In a motor's wound stator, something must close each slot towards the bore, so that no wire can reach the tooth tips or the rotor, which turns at up to 12,000 rpm with its surface 14.75 mm from the axis. The tooth tips lie between radii 15 and 15.8 mm and leave a 2 mm wide mouth; behind them the slot has a 0.2 mm insulating lining, open towards the mouth, 96 mm long and 4.95 mm wide inside at radius 15.8 mm, with each side leaning outwards by 15°. The piece goes in lengthwise together with the coil, which presses on it from behind, and works at 380 V and up to 155 °C; the yearly need is 24,000, twelve to a motor.

A flat strip across the mouth would only butt against the lining at each edge, where wire could work through to the iron, and would buckle easily when pushed in endways. I fold the strip into a shallow channel instead. Its two legs reach back to radius 18.3 mm and lie against the inside of the lining, so the two insulations overlap by 2.5 mm. The legs also stiffen the piece for insertion.

The legs spread by 15° a side, as the slot does. The web is 4.95 mm wide over a 2 mm mouth, so about 1 mm of flat paper rests on each tooth tip after the rounded folds. The coil's pressure holds it there, 0.8 mm back from the bore and clear of the rotor.

The material is 0.25 mm aramid paper, which insulates at 155 °C. The channel takes 2.4 mm² of the slot; a solid slip 1 mm thick would take about 5. It is cut with a steel-rule die, folded hot, and made 96 mm long to cover the whole lining.

The part in FreeCAD (millimetres):

```python
"""Slot wedge."""

import math
import FreeCAD as App
import Part
from FreeCAD import Vector

CORE_L = 90
SLOTS = 12
TOOTH = 3
SLOT_IN = 15.8
LINER_T, LINER_OUT, WEDGE_T, WEDGE_R, WEDGE_LAP = 0.2, 3, 0.25, 0.3, 2.5


def slot_half(radius):
    """Half the width of a slot between parallel teeth."""
    return radius * math.tan(math.pi / SLOTS) - TOOTH / 2 / math.cos(math.pi / SLOTS)


def slot_side(start, end, inset):
    """The +Y side of a slot along +X between two radii, inside a lining of the thickness inset."""
    side = inset / math.cos(math.pi / SLOTS)
    return [Vector(r, slot_half(r) - side, 0) for r in (start, end)]


def fold(shape, x, radius):
    """Round the long edges at x."""
    edges = [e for e in shape.Edges if e.Length > CORE_L and abs(e.CenterOfMass.x - x) < 1e-4]
    return shape.makeFillet(radius, edges)


LINER_L = CORE_L + 2 * LINER_OUT

wedge_end = SLOT_IN + WEDGE_LAP
outer = slot_side(SLOT_IN, wedge_end, LINER_T)
inner = slot_side(SLOT_IN + WEDGE_T, wedge_end, LINER_T + WEDGE_T)

# U-shaped section, open towards +X
half = [outer[0], outer[1], inner[1], inner[0]]
points = [Vector(p.x, -p.y, 0) for p in half] + half[::-1]
profile = Part.Face(Part.makePolygon(points + [points[0]]))
wedge = profile.extrude(Vector(0, 0, LINER_L))

wedge = fold(wedge, SLOT_IN, WEDGE_R + WEDGE_T)
wedge = fold(wedge, SLOT_IN + WEDGE_T, WEDGE_R)

result = wedge
Part.show(result)
```
